To keep a packing robot's load level, a rod ties a pin on the shoulder housing to a parallel pin on a moving link, 705 mm away. Each 20 mm pin carries a sealed bearing, 47 outside and 20.6 wide, which starts 9 mm from the face that the link's pin stands on, and 10 mm from the housing's; a collar up to 60 across and 4.5 thick lies on each face. The rod must hold both bearings by their outer rings. They go in from the side away from those faces, where a cap with a 47 mm spigot, 6 long, closes each bore, which ends 38 from the link's face. With the robot leaning fully forward, a round boss of 132 radius stands in the rod's plane, centred 116 along from the shoulder pin and 138 in front of the line between the pins. With the robot leaning fully back, the link's hub, of 41 radius, stands in that plane too, centred 172 from the link's pin towards the shoulder and 53 in front of the line. The rod pulls up to 6.6 kN, many times a minute, and is hosed down. Yearly need: 300.

A straight rod would run into the boss, whose edge comes within 6 mm of the line between the pins. So the rod bows backwards near the shoulder end, and its middle runs up to 59 off the line of pull, which leaves over 40 to the boss there.

That bow decides the material. The pull bends it with 6.6 kN × 59 mm = 389 N m. On a section 33 deep and 24 thick this gives about 98 MPa with the direct pull, and more once edges are rounded. Cast aluminium would not endure that for years; ductile iron does. The rod slims from the bow towards the link, where the offset is small. Its front edge still lies behind the line beside the link's hub, and clears it by 19.

It is sand cast with its parting in mid-thickness and 3° of draft each way, 2° on the eyes. Both eyes are 32 wide and bored 47 H7 from the same side. A 3 mm lip stops each bearing, and a groove takes a circlip behind it. The eyes' faces stay at least 1.5 clear of the collars.

The model, in FreeCAD:

```python
"""Level rod. The shoulder pin's axis is x = z = 0, the link's pin is at z = 705, and +x is the front. The bearings go in at y = 0; the link's face is y = 38."""

import FreeCAD as App
import Part
from FreeCAD import Vector
from math import asin, atan2, cos, hypot, pi, radians, sin, tan

LOWER_ARM = 705
B3204 = (20, 47, 20.6)
EYE_R = 32
EYE_WIDTH = 32
EYE_LIP = 3
LEAD_IN = 0.8


class Eye:
    def __init__(self, u, v, r):
        self.u, self.v, self.r = u, v, r


def heading(a, b):
    return atan2(b.v - a.v, b.u - a.u) - asin((b.r - a.r) / hypot(b.u - a.u, b.v - a.v))


def outline(rows, y, inset=0):
    """A wire of lines and tangent arcs at y, anticlockwise round Eye(u, v, r) circles (hollow if r < 0) and (u, v, r) rounded corners."""
    plain = [row if isinstance(row, Eye) else Eye(row[0], row[1], 0) for row in rows]
    eyes = []
    for k, row in enumerate(rows):
        if not isinstance(row, Eye):
            come = heading(plain[k - 1], plain[k])
            bend = (heading(plain[k], plain[(k + 1) % len(rows)]) - come + pi) % (2 * pi) - pi
            r = row[2] if bend > 0 else -row[2]
            row = Eye(row[0] - r * sin(come + bend / 2) / cos(bend / 2), row[1] + r * cos(come + bend / 2) / cos(bend / 2), r)
        eyes.append(Eye(row.u, row.v, row.r - inset))

    def rim(eye, t):
        return Vector(eye.u + eye.r * sin(t), y, eye.v - eye.r * cos(t))

    edges = []
    for k, eye in enumerate(eyes):
        after = eyes[(k + 1) % len(eyes)]
        come, go = heading(eyes[k - 1], eye), heading(eye, after)
        circle = Part.Circle(Vector(eye.u, y, eye.v), Vector(0, -1 if eye.r > 0 else 1, 0), abs(eye.r))
        start, end = circle.parameter(rim(eye, come)), circle.parameter(rim(eye, go))
        if end < start:
            end += 2 * pi
        edges.append(Part.ArcOfCircle(circle, start, end).toShape())
        edges.append(Part.LineSegment(rim(eye, go), rim(after, go)).toShape())
    return Part.Wire(edges)


def twin_slab(rows, middle, half, draft_angle, edge):
    """A body along y, drafted to both sides of its parting, its far edges rounded."""
    halves = []
    for side in (1, -1):
        far = middle + side * half
        body = Part.makeLoft([outline(rows, middle), outline(rows, far, half * tan(radians(draft_angle)))], True, True)
        halves.append(body.makeFillet(edge, [e for e in body.Edges if abs(e.CenterOfMass.y - far) < 1e-4]))
    return halves[0].fuse(halves[1]).removeSplitter()


HEAD = (0, LOWER_ARM)
LEVEL_ROD_SIDE = [Eye(0, 0, EYE_R - 1), (-4, 56, 40), (-45, 140, 110), (-2, 590, 400), (13, 664, 20), Eye(0, LOWER_ARM, EYE_R - 1), (-20, 662, 20), (-79, 135, 140), (-31, 36, 15)]
THICKNESS = 24
EYES = [(0, 0), HEAD]
CIRCLIP_GROOVE = (B3204[1], 49.5, 1.85)

Y = Vector(0, 1, 0)
bosses = []
cuts = []
for x, z in EYES:
    # the eye, drafted to both sides of its parting
    middle = Vector(x, EYE_WIDTH / 2, z)
    face_r = EYE_R + 1 - EYE_WIDTH / 2 * tan(radians(2))
    bosses += [Part.makeCone(EYE_R + 1, face_r, EYE_WIDTH / 2, middle, way) for way in (Y, -Y)]

    # the hole in the lip, the bearing's seat with its lead-in, and the circlip groove
    seat_r = B3204[1] / 2
    groove_y = EYE_WIDTH - EYE_LIP - B3204[2] - CIRCLIP_GROOVE[2]
    cuts += [
        Part.makeCylinder(40 / 2, EYE_WIDTH + 2, Vector(x, -1, z), Y),
        Part.makeCylinder(seat_r, EYE_WIDTH - EYE_LIP + 1, Vector(x, -1, z), Y),
        Part.makeCone(seat_r + LEAD_IN + 1, seat_r, LEAD_IN + 1, Vector(x, -1, z), Y),
        Part.makeCylinder(CIRCLIP_GROOVE[1] / 2, CIRCLIP_GROOVE[2], Vector(x, groove_y, z), Y),
    ]

part = twin_slab(LEVEL_ROD_SIDE, EYE_WIDTH / 2, THICKNESS / 2, 3, 4)
part = part.multiFuse(bosses).removeSplitter()
for tool in cuts:
    part = part.cut(tool)

result = part.removeSplitter()
Part.show(result)
```
